On our folding quadcopter the left rear rotor's motor sits lower than the hinge that carries it, and this arm joins the two. Datum: rotor axis at the pod cover's rim; x outboard, y to the tail, z up, in mm.

The hinge post in the body, at (−77.7, −3.8), is 6.1 across at its top and 6.27 at its foot, between ledges at z 10.15 and 18.55. A sprung nose, 0.7 wide, meets the root at 153° from +x when open and 271° when folded. While folding, the lower ledge passes underneath at z 8.2, from 7.5 to 11 from the hinge axis.

Inside lie a motor, 8.5 x 23, inboard from x −12.2 at z 5.4, a gear wheel whose rim, radius 9.7, stays below z 8.5, and a 4 x 3 bush from z 15. Two 0.8 leads run to the post. Covers screw on from below at (−10.5, ±8.4), (−42, 0) and (−54, 0). A guard's pin enters a 2 mm hole from above at x 13.8.

The rotor lifts 0.8 N at most. Yearly need: 100,000.

Hinge and motor lie at different heights, so the arm is cranked. From the pod to x −57 its underside runs at z 1.9, low enough to enclose the motor's sides. It then climbs to z 10.2 at x −69.5 and clears the body's ledge. The top climbs less, from z 15 to 18.5, and leaves a root 8.3 mm high.

Lift is a small load: 0.8 N × 78 mm = 62 N·mm at the hinge. Walls of 1.1 mm in ABS are enough for it. The arm is injection moulded as a channel open below, with no slides.

The trailing wall ends at z 4.1, level with the root cover, while the leading wall runs down to z 1.9 and hides it.

The root is a drum round the post, with 0.2 mm of play and a hollow on one side for the leads. Its two notches let the spring hold the arm against each stop. They lie at 152° and 272°, 1° past the stops (NOTCH_LEAD = -1), so the nose bears on one flank and presses the arm on. At 154° and 270°, 1° short of the stops, it would push the arm up to 1° off them, or 1.4 mm at the rotor. A small lug outboard of the pod has the guard's hole.

CAD program (CadQuery, mm):

```python
"""Rear arm left."""

import math
import cadquery as cq

THIN = 1.1  # arms, covers, camera
DRAFT = 1
RIB_DRAFT = 0.6
SMALL_PILOT = 1.1
SMALL_BOSS = 3.3
SWEEP = 27  # of each arm from the cross axis
REAR_FOLD = 118  # until the arm lies against the body
POD_R, POD_WALL_H, POD_H = 11.5, 19.3, 22.4
POD_ROOF = [(9.6, 20.6), (4, POD_H)]
ROOF_SLOT_R, ROOF_SLOT_W, ROOF_SLOT_ARC = 8.3, 1.3, 30
ARM_HALF = 5.9
ARM_EDGE = 1.2
REAR_SEAM, REAR_TOP = 1.9, 15
REAR_ROOT = (-77.7, -3.8)  # hinge axis
REAR_NECK = (-58, -70)  # the arm narrows between these
CRANK_LOW, CRANK_HIGH = (-56.8, -69.5), (-60.5, -69)  # the rear arm climbs between these, below and above
REAR_ROOT_Z = 10.2
VENT_X = [-34.8 + 7.3 * k for k in range(4)]
VENT_Y, VENT_L, VENT_W, VENT_SHORT = 2.5, 4.6, 1.7, 3
EAR = (-10.5, 8.4)  # the two screws beside each pod
EAR_D, EAR_SEAT, EAR_SEAM, EAR_H, EAR_TOP = 4.9, 0.4, 1.5, 5.3, 8.5
LUG_END, LUG_HALF, GUARD_X, GUARD_D = 17, 3.5, 13.8, 2  # socket for a propeller guard
REAR_LUG = (0, 8)
COVER_SCREWS = [(-42, 0), (-54, 0)]
COVER_LOW, COVER_LIFT = 1.9, 2.2  # underside of the front root cover; the rear one lies higher, behind its arm's leading wall
COVER_SEAT, COVER_BOSS_TOP, TONGUE_TOP = 3.2, 4.2, 5.4
CRADLE_END = -38.5
LEG_PAD = 2 * POD_R + 0.04
DRUM_R, DRUM_H, DRUM_WALL = 5.4, 8.3, 1.2
POST_D = 6.1
JOURNAL_PLAY = 0.2
REAR_WAY, WAY_H = (-70, -0.3), 4.5  # the drum is hollow for the leads on one side only: which way, and from how far out
NOTCH_DEPTHS, NOTCH_FLOOR, NOTCH_FLANK, NOTCH_LEAD = (0.4, 0.3), 0.7, 35, -1  # open and folded; a lead of -1 sets each a degree past its stop, so that the nose presses the arm to it
NECK_WEB = (7, 2.7)  # behind the stop: from the hinge, and down from the ceiling
MOTOR_D = 8.5
MOTOR_L = 23
MOTOR_X, MOTOR_Z = -12.2, 5.4  # front face and axis
SADDLE_X = [(a + b) / 2 for a, b in zip(VENT_X, VENT_X[1:])]
BUSH_BORE, BUSH_D, BUSH_L, TOWER_D = 2, 4, 3, 6.2  # sintered bush 2 x 4 x 3
BUSH_FLATS, BUSH_CRUSH = 8, 0.09
HIGH_BUSH_Z = 15


def tan(degrees):
    return math.tan(math.radians(degrees))


def polar(radius, degrees):
    return radius * math.cos(math.radians(degrees)), radius * math.sin(math.radians(degrees))


def abreast(x, y):
    """A place on an arm and its twin across the arm's middle."""
    return [(x, y), (x, -y)]


def peg(at, root, tip, d, draft=RIB_DRAFT):
    """A drafted boss or cored hole along z, d across at its tip."""
    height = abs(tip - root)
    way = cq.Vector(0, 0, math.copysign(1, tip - root))
    return cq.Workplane(obj=cq.Solid.makeCone(d / 2 + height * tan(draft), d / 2, height, cq.Vector(*at, root), way))


def lead_in(at, mouth, floor, d):
    way = math.copysign(1, floor - mouth)
    return cq.Workplane(obj=cq.Solid.makeCone(d / 2 + 0.3, d / 2 - 0.1, 0.4, cq.Vector(*at, mouth - way * 0.1), cq.Vector(0, 0, way)))


def pilot(at, mouth, floor, d):
    """The cored hole for a thread-forming screw, d across at half its depth, with its lead-in."""
    return peg(at, mouth, floor, d - abs(floor - mouth) * tan(RIB_DRAFT)).union(lead_in(at, mouth, floor, d))


def inward(points, by):
    """An anticlockwise outline with every side moved inward."""
    out = []
    for a, b, c in zip(points[-1:] + points[:-1], points, points[1:] + points[:1]):
        m, n = (cq.Vector(p[1] - q[1], q[0] - p[0], 0).normalized() for p, q in ((a, b), (b, c)))
        corner = cq.Vector(b[0], b[1], 0) + (m + n) * (by / (1 + m.dot(n)))
        out.append((corner.x, corner.y))
    return out


def flat(points, z, radius=0):
    wire = cq.Wire.makePolygon([cq.Vector(x, y, z) for x, y in points], close=True)
    if not radius:
        return wire
    face = cq.Face.makeFromWires(wire)
    return face.fillet2D(radius, face.Vertices()).outerWire()


def slab(points, root, tip, draft=DRAFT, radius=0):
    """A prism along z on an anticlockwise outline at its root, narrowing toward its tip."""
    if tip > root and not radius:
        return cq.Workplane("XY", origin=(0, 0, root)).polyline(points).close().extrude(tip - root, taper=draft)
    lean = abs(tip - root) * tan(draft)
    tip_radius = max(radius - lean, 0.3) if radius else 0
    return cq.Workplane(obj=cq.Solid.makeLoft([flat(points, root, radius), flat(inward(points, lean), tip, tip_radius)], True))


def oblong(x0, x1, y0, y1):
    (x0, x1), (y0, y1) = sorted((x0, x1)), sorted((y0, y1))
    return [(x0, y0), (x1, y0), (x1, y1), (x0, y1)]


def rib(x0, x1, y0, y1, root, tip, draft=RIB_DRAFT, radius=0):
    """A drafted rib, pad or notch along z, with these sizes at its tip."""
    return slab(inward(oblong(x0, x1, y0, y1), -abs(tip - root) * tan(draft)), root, tip, draft, radius)


def pod_form(inset=0):
    """The drum round the gears; with an inset, the room inside it."""
    low = -1 if inset else 0
    profile = [(0, low), (POD_R - inset - low * tan(DRAFT), low), (POD_R - inset - POD_WALL_H * tan(DRAFT), POD_WALL_H - inset / 2),
               *((r - inset / 3, z - inset * 1.05) for r, z in POD_ROOF), (0, POD_H - inset * 1.05)]
    face = cq.Face.makeFromWires(cq.Wire.makePolygon([cq.Vector(x, 0, z) for x, z in profile], close=True))
    section = face.fillet2D(1.5, [v for v in face.Vertices() if v.X > POD_R / 2 and v.Z > POD_WALL_H / 2])
    return cq.Workplane("XZ").add(section.outerWire()).toPending().revolve(360, (0, 0, 0), (0, 1, 0))


def arm_outline(root, neck, end=-8):
    back = root[1] + DRUM_R - 0.4
    return [(root[0], -ARM_HALF), (end, -ARM_HALF), (end, ARM_HALF), (neck[0], ARM_HALF), (neck[1], back), (root[0], back)]


def crank(low, high, start=0):
    """The rear arm from the side: so far above its underside, and so far below its top."""
    root_top = REAR_ROOT_Z + DRUM_H
    profile = [(start, REAR_SEAM + low), (start, REAR_TOP - high), (CRANK_HIGH[0] - high / 5, REAR_TOP - high), (CRANK_HIGH[1] - high / 5, root_top - high), (-90, root_top - high),
               (-90, REAR_ROOT_Z + low), (CRANK_LOW[1] + low / 3, REAR_ROOT_Z + low), (CRANK_LOW[0] + low / 3, REAR_SEAM + low)]
    return cq.Workplane("XZ", origin=(0, 20, 0)).polyline(profile).close().extrude(40)


def beam_form(inset=0):
    """The channel from pod to hinge; with an inset, the room inside it."""
    outline = inward(arm_outline(REAR_ROOT, REAR_NECK), inset)
    beam = slab(outline, REAR_SEAM - bool(inset), REAR_ROOT_Z + DRUM_H + 1).intersect(crank(-20 if inset else 0, inset))
    if inset:
        return beam
    return beam.edges().filter(lambda e: e.BoundingBox().zmin > REAR_TOP - 0.01 and e.BoundingBox().xlen > 1).fillet(ARM_EDGE)


def lug_form():
    low, high = REAR_LUG
    return slab(oblong(POD_R - 3, LUG_END, -LUG_HALF, LUG_HALF), low, high, 2, 2)


def lug_hollow():
    low, high = REAR_LUG
    return rib(POD_R - 3, LUG_END - THIN, THIN - LUG_HALF, LUG_HALF - THIN, low - 1, high - THIN, radius=2 - THIN)


def leg_pad(low=0):
    """The pod's wall inside the lug and under it."""
    return peg((0, 0), REAR_LUG[1], low, LEG_PAD + 2 * low * tan(RIB_DRAFT))


def motor_seat():
    return cq.Workplane("YZ", origin=(MOTOR_X, 0, MOTOR_Z)).circle(MOTOR_D / 2).extrude(-MOTOR_L)


def bush_seat(mouth, floor):
    """A bore of flats: the bush crushes their middles, so that the tower isn't stretched."""
    corner = (BUSH_D - BUSH_CRUSH) / 2 / math.cos(math.pi / BUSH_FLATS)
    flats = [polar(corner, 360 / BUSH_FLATS * (k + 0.5)) for k in range(BUSH_FLATS)]
    seat = cq.Workplane("XY", origin=(0, 0, mouth)).polyline(flats).close().extrude(floor - mouth)
    return seat.union(lead_in((0, 0), mouth, floor, BUSH_D))


def at_hinge(shape, angle):
    return shape.rotate((0, 0, 0), (0, 0, 1), angle).translate((*REAR_ROOT, 0))


def detent_notches():
    """Where the leaf's nose lies on the drum, open and folded."""
    angles = (180 - SWEEP + NOTCH_LEAD, 180 - SWEEP + REAR_FOLD - NOTCH_LEAD)
    floor, mouth = NOTCH_FLOOR / 2 + 0.03, NOTCH_FLOOR / 2 + 0.03 + tan(NOTCH_FLANK)
    notches = []
    for angle, depth in zip(angles, NOTCH_DEPTHS):
        r = DRUM_R - 0.05 - depth
        wedge = slab([(r, -floor), (r + 1, -mouth), (r + 1, mouth), (r, floor)], REAR_ROOT_Z + DRUM_H, REAR_ROOT_Z, RIB_DRAFT)
        notches.append(at_hinge(wedge, angle))
    return notches


def lead_way():
    """The hollow in the drum's lower half that leads from the arm's channel round the post."""
    angle, start = REAR_WAY
    low, high = REAR_ROOT_Z - 1, REAR_ROOT_Z + WAY_H
    side = at_hinge(rib(start, 9, -9, 9, low, high), angle)
    return peg(REAR_ROOT, low, high, 2 * (DRUM_R - DRUM_WALL)).union(beam_form(THIN)).intersect(side)


low, high = REAR_ROOT_Z, REAR_ROOT_Z + DRUM_H
ceiling, inner = REAR_TOP - THIN / 2, ARM_HALF - THIN / 2

piece = pod_form().union(beam_form()).union(lug_form())
for at in abreast(*EAR):
    web = rib(at[0] - 1.2, at[0] + 1.2, at[1], at[1] * 0.6, 0, EAR_TOP - 0.5)
    piece = piece.union(peg(at, 0, EAR_H, EAR_D - 0.1)).union(peg(at, EAR_H, EAR_TOP, EAR_D - 1.2, 3)).union(web)
piece = piece.cut(cq.Workplane("XY", origin=(0, 0, -1)).pushPoints(abreast(*EAR)).circle((EAR_D + 0.3) / 2).extrude(EAR_SEAM + 1))
piece = piece.cut(pod_form(THIN))
piece = piece.cut(beam_form(THIN).intersect(rib(-90, MOTOR_X, -9, 9, -1, POD_WALL_H)))
piece = piece.cut(rib(MOTOR_X - 1, -8, THIN - ARM_HALF + 0.3, ARM_HALF - THIN - 0.3, -1, MOTOR_Z + 2.4))  # for the pinion; the wall above stops the motor
piece = piece.cut(rib(-POD_R - 2, -8, -ARM_HALF, ARM_HALF, -1, REAR_SEAM))  # where the pod's wall gives way to the cover's cradle
piece = piece.cut(lug_hollow().cut(leg_pad(low=-2)))
piece = piece.cut(cq.Workplane("XY").center(GUARD_X, 0).circle(GUARD_D / 2).extrude(10))

# Hinge: a drum that bears on the body's post over its whole height, but on the leads' side only over its upper 3.8
piece = piece.union(peg(REAR_ROOT, low, high, 2 * DRUM_R - 0.1))
piece = piece.cut(peg(REAR_ROOT, low, high, POST_D + JOURNAL_PLAY))
piece = piece.cut(lead_in(REAR_ROOT, low, high, POST_D + JOURNAL_PLAY + 0.2))
piece = piece.cut(lead_way())
for notch in detent_notches():
    piece = piece.cut(notch)
along, deep = NECK_WEB
neck_web = rib(REAR_ROOT[0] + along - 0.55, REAR_ROOT[0] + along + 0.55, -9, 9, high, high - THIN - deep)
piece = piece.union(neck_web.intersect(beam_form(THIN / 2)))  # backs the wall that meets the stop

# Saddles that the cover clamps the motor in, and its rear stop
for x in SADDLE_X:
    piece = piece.union(rib(x - 0.5, x + 0.5, -inner, inner, ceiling, MOTOR_Z + 1.5).cut(motor_seat()))
piece = piece.union(rib(MOTOR_X - MOTOR_L - 1.1, MOTOR_X - MOTOR_L - 0.1, -1.2, 1.2, ceiling, MOTOR_Z + 2.8))

# Tower for the upper bush
piece = piece.union(peg((0, 0), POD_H - THIN / 2, HIGH_BUSH_Z, TOWER_D))
piece = piece.cut(bush_seat(HIGH_BUSH_Z, HIGH_BUSH_Z + BUSH_L))
piece = piece.cut(peg((0, 0), HIGH_BUSH_Z, POD_H + 1, BUSH_BORE + 0.6))

# Screw bosses
for at, tip in zip(COVER_SCREWS, (TONGUE_TOP, COVER_BOSS_TOP)):
    piece = piece.union(peg(at, ceiling, tip + COVER_LIFT, SMALL_BOSS))
    piece = piece.cut(pilot(at, tip + COVER_LIFT, COVER_SEAT + COVER_LIFT + 6.8, SMALL_PILOT))
for at in abreast(*EAR):
    piece = piece.cut(pilot(at, EAR_SEAM, EAR_SEAT + 5.6, SMALL_PILOT))

# Cooling slots over the motor and in the pod's roof
piece = piece.cut(
    cq.Workplane("XY", origin=(0, 0, REAR_TOP - THIN - 0.01))
    .pushPoints([at for x in VENT_X[:-1] for at in abreast(x, VENT_Y)])
    .slot2D(VENT_L, VENT_W)
    .pushPoints(abreast(VENT_X[-1] - 0.7, VENT_Y))
    .slot2D(VENT_SHORT, VENT_W)
    .extrude(THIN + 0.1)
)
near, far, half_arc = ROOF_SLOT_R - ROOF_SLOT_W / 2, ROOF_SLOT_R + ROOF_SLOT_W / 2, ROOF_SLOT_ARC / 2
roof_slot = (
    cq.Workplane("XY", origin=(0, 0, POD_WALL_H - 1))
    .moveTo(*polar(near, -half_arc))
    .threePointArc((near, 0), polar(near, half_arc))
    .tangentArcPoint(polar(far, half_arc), relative=False)
    .threePointArc((far, 0), polar(far, -half_arc))
    .tangentArcPoint(polar(near, -half_arc), relative=False)
    .close()
    .extrude(POD_H - POD_WALL_H + 1)
)
for k in range(4):
    piece = piece.cut(roof_slot.rotate((0, 0, 0), (0, 0, 1), 45 + 90 * k))

# The rear arm's trailing wall ends level with its root cover
piece = piece.cut(
    cq.Workplane("XY")
    .polyline(oblong(-90, CRADLE_END, -ARM_HALF + THIN + 0.6, 10))
    .close()
    .extrude(COVER_LOW + COVER_LIFT)
)

result = piece
```
